The front of a white robot's hip gets an accent in the house blue: an open frame, wider above than below, through which the white cover shows.

Requirements, with x from the robot's middle, z from the floor and y forward from its axis:
- It sits on the painted ABS cover, whose surface is y = D − S·(x/C)². D, S and C are 102, 22, 105 at z = 596; 114, 29, 125 at z = 656; and 117, 33, 134 at z = 722, with smooth curves between.
- Loudspeaker holes begin at x = ±55 around z = 637 and stay free.
- The cover bulges forward from about z = 721 upward.
- No screws or gaps that collect dirt; it is wiped daily and brushed by coats.
- It carries nothing.
- Quantity: 60 a year.

The frame must lie close on a surface that curves both ways, or dirt gathers under its edge. A flat strip would have to be bent to fit and would pull at its glue. Printed in PA12, the back is made to the cover's own curve with 0.2 mm left for adhesive. No tool is needed for 60 pieces.

It stands 2 mm thick on the cover: enough to read as a separate part, too little to catch a sleeve.

The outline is a trapezoid with rounded corners, 91 mm high. Between its sharp corners it would be 104 mm wide at the top and 44 mm at the bottom; the rounding leaves 86 mm at the widest. It ends at z = 694, 27 mm under the bulge, and keeps over 20 mm from the speaker holes. The band is 14 mm wide above, 11 mm below and 8 to 10 mm at the sides.

Sanding removes the powder's grain before the blue paint. Bonding leaves no screw in view.

CAD program (build123d, mm):

```python
"""Hip trim, in its place on the robot: x from the middle, z from the floor. Forward is -Y here, where the brief counts y forward."""

import math
from bisect import bisect
from functools import cache
from itertools import accumulate
from build123d import *

def polar(radius, degrees, x=0, y=0):
    return x + radius * math.cos(math.radians(degrees)), y + radius * math.sin(math.radians(degrees))


QUARTER, PANEL = 12, 5  # points to a quarter of a section, and to half a front panel
DRAFT = 3  # of formed shells, from their parting
PAST = 15  # formed skins run on so far beyond the parting, where they are trimmed
BOND = 0.2  # glue line


def row(z, half, front, back, n=2.5, x=0, y=0, tilt=0, crease=0, sag=0):
    """One level of a body: half its width, its depth before and behind (x, y), fullness n, rise to the back, and a front panel out to a crease that lies sag behind the front."""
    return z, half, front, back, n, x, y, tilt, crease, sag


HIP = (row(520, 87, 68, 68, 3, crease=68, sag=10), row(540, 98, 78, 78, 3, crease=78, sag=13), row(596, 128, 102, 96, 2.7, crease=105, sag=22), row(656, 149, 114, 110, 2.6, crease=125, sag=29), row(722, 158, 117, 118, 2.6, crease=134, sag=33),
       row(765, 151, 110, 116, 2.6, crease=127, sag=33), row(800, 135, 99, 106, 2.5, crease=112, sag=33), row(828, 109, 84, 90, 2.4, crease=89, sag=31), row(846, 84, 68, 74, 2.4, crease=68, sag=26))
HIP_TRIM = ([(52, 694, 24), (22, 603, 16)], [(39, 680, 13), (15, 614, 9)])  # outside, inside
CUT, KEEP = Mode.SUBTRACT, Mode.INTERSECT
TOP = Plane.XY
FRONT = Plane((0, 0, 0), (1, 0, 0), (0, -1, 0))  # x across, z up; extrudes forward


def rounded(points):
    """The face within corners (x, y) or (x, y, radius)."""
    runs = []
    for a, b, c in zip(points[-1:] + points[:-1], points, points[1:] + points[:1]):
        tip, radius = Vector(b[0], b[1]), b[2] if len(b) > 2 else 0
        u, v = [(Vector(p[0], p[1]) - tip).normalized() for p in (a, c)]
        half = math.radians(u.get_angle(v)) / 2
        reach = radius / math.tan(half)
        runs.append([tip + u * reach, tip + (u + v).normalized() * (radius / math.sin(half) - radius), tip + v * reach] if radius else [tip])
    arcs = [Edge.make_three_point_arc(*run) for run in runs if len(run) > 1]
    lines = [Edge.make_line(p[-1], q[0]) for p, q in zip(runs, runs[1:] + runs[:1]) if (p[-1] - q[0]).length > 1e-6]
    face = Face(Wire(arcs + lines))
    return face if face.normal_at().Z > 0 else -face


def outline(half, grow=0):
    """A symmetric face from the corners of its right half, grown all round."""
    face = rounded([*half, *[(-p[0], *p[1:]) for p in half[::-1] if p[0]]])
    return Face(face.outer_wire().offset_2d(grow)) if grow else face


def prism(face, start, end, plane=TOP):
    """The face, laid on the plane and drawn out between two levels."""
    return Solid.extrude(plane.offset(start) * face, plane.z_dir * (end - start))


@cache
def levels(rows, step):
    """Rows at even steps, on curves that pass through the given ones and never overshoot them."""
    runs = [math.hypot(b[0] - a[0], max(abs(b[i] - a[i]) for i in (1, 2, 3))) for a, b in zip(rows, rows[1:])]
    rates = [[(v - u) / h for u, v in zip(a, b)] for a, b, h in zip(rows, rows[1:], runs)]
    slopes = [rates[0], *([2 * p * q / (p + q) if p * q > 0 else 0 for p, q in zip(a, b)] for a, b in zip(rates, rates[1:])), rates[-1]]
    starts, out = [0, *accumulate(runs)], []
    count = min(max(round(starts[-1] / step), 5), 36)
    for i in range(count + 1):
        k = min(bisect(starts, s := i * starts[-1] / count) - 1, len(runs) - 1)
        t, h = (s - starts[k]) / runs[k], runs[k]
        out.append([(1 + 2 * t) * (1 - t) ** 2 * a + t * (1 - t) ** 2 * h * p + t * t * (3 - 2 * t) * b + t * t * (t - 1) * h * q for a, b, p, q in zip(rows[k], rows[k + 1], slopes[k], slopes[k + 1])])
    return out


def quarter(half, depth, n, count, lean=0.0, end=90):
    """Points on a quarter of a rounded section, from its side toward its middle."""
    ways = [polar(1, end * k / count) for k in range(count + 1)]
    return [((half - lean * depth * s / r) * c / r, depth * s / r) for c, s in ways for r in [(abs(c) ** n + abs(s) ** n) ** (1 / n)]]


def section(level, side):
    """Points round one level, anticlockwise: all of it, or with draft its front (side -1) or back (1) half."""
    z, half, front, back, n, x, y, tilt, crease, sag = level
    lean = math.tan(math.radians(DRAFT)) * abs(side)
    rear = quarter(half, back, n, QUARTER, lean)
    if crease:
        share = crease / (half - lean * (front - sag))
        reach = (1 - share ** n) ** (1 / n)
        fore = quarter(half, (front - sag) / reach, n, QUARTER - PANEL, lean, math.degrees(math.atan2(reach, share)))
        fore += [(crease * k / PANEL, front - sag * (k / PANEL) ** 2) for k in range(PANEL - 1, -1, -1)]
    else:
        fore = quarter(half, front, n, QUARTER, lean)
    if side:
        arc = [(half + lean * PAST, -PAST), *(rear if side > 0 else fore)]
        points = [(side * u, side * v) for u, v in arc + [(-u, v) for u, v in arc[-2::-1]]]
    else:
        arc = [(u, -v) for u, v in fore[::-1]] + rear[1:]
        points = arc + [(-u, v) for u, v in arc[-2:0:-1]]
    return [Vector(x + u, y + v, z + tilt * v) for u, v in points]


def wire_through(points, side, creased):
    if not side:
        return Wire([Edge.make_spline(points, periodic=True, parameters=list(range(len(points) + 1)))])
    middle = len(points) // 2
    breaks = [0, middle - PANEL, middle + PANEL, 2 * middle] if creased and side < 0 else [0, 2 * middle]
    runs = [points[a:b + 1] for a, b in zip(breaks, breaks[1:])]
    steps = lambda run: [0, *accumulate(PAST / 12 if points[0] in (p, q) or points[-1] in (p, q) else 1 for p, q in zip(run, run[1:]))]
    return Wire([*[Edge.make_spline(run, parameters=steps(run)) for run in runs], Edge.make_line(points[-1], points[0])])


@cache
def body(rows, wall=0.0, side=0, shut=(False, False), step=12):
    """The smooth solid through the rows; with wall, all that lies so far inside it (outside, if negative). It stops a wall short of a shut end, and runs on past an open one."""
    grid = [section(level, side) for level in levels(rows, step)]
    if wall:
        rings = []
        for i, ring in enumerate(grid):
            below, above = grid[max(i - 1, 0)], grid[min(i + 1, len(grid) - 1)]
            ways = [(q - p).normalized() for p, q in zip(ring, ring[1:] + ring[:1])]
            ways = [ways[0], *ways[:-1], ways[-2]] if side else [ways[-1], *ways]
            rings.append([p - (ways[j] + ways[j + 1]).cross(above[j] - below[j]).normalized() * wall for j, p in enumerate(ring)])
        for end, way, closed in ((0, 1, shut[0]), (-1, -1, shut[1])):
            level = grid[end][0].Z + way * (wall if closed else -0.5)
            rings[end] = [Vector(p.X, p.Y, level) if closed else p + (q - p) * ((level - p.Z) / (q.Z - p.Z)) for p, q in zip(rings[end], rings[end + way])]
        grid = rings
    return Solid.make_loft([wire_through(ring, side, rows[0][8]) for ring in grid])


rows = HIP
outlines = HIP_TRIM

with BuildPart() as ring:
    add(body(rows, -2.2, -1))
    add(prism(outline(outlines[0]), 55, 200, FRONT), mode=KEEP)
    add(prism(outline(outlines[1]), 55, 200, FRONT), mode=CUT)
    add(body(rows, -BOND, -1), mode=CUT)

result = ring.part
```
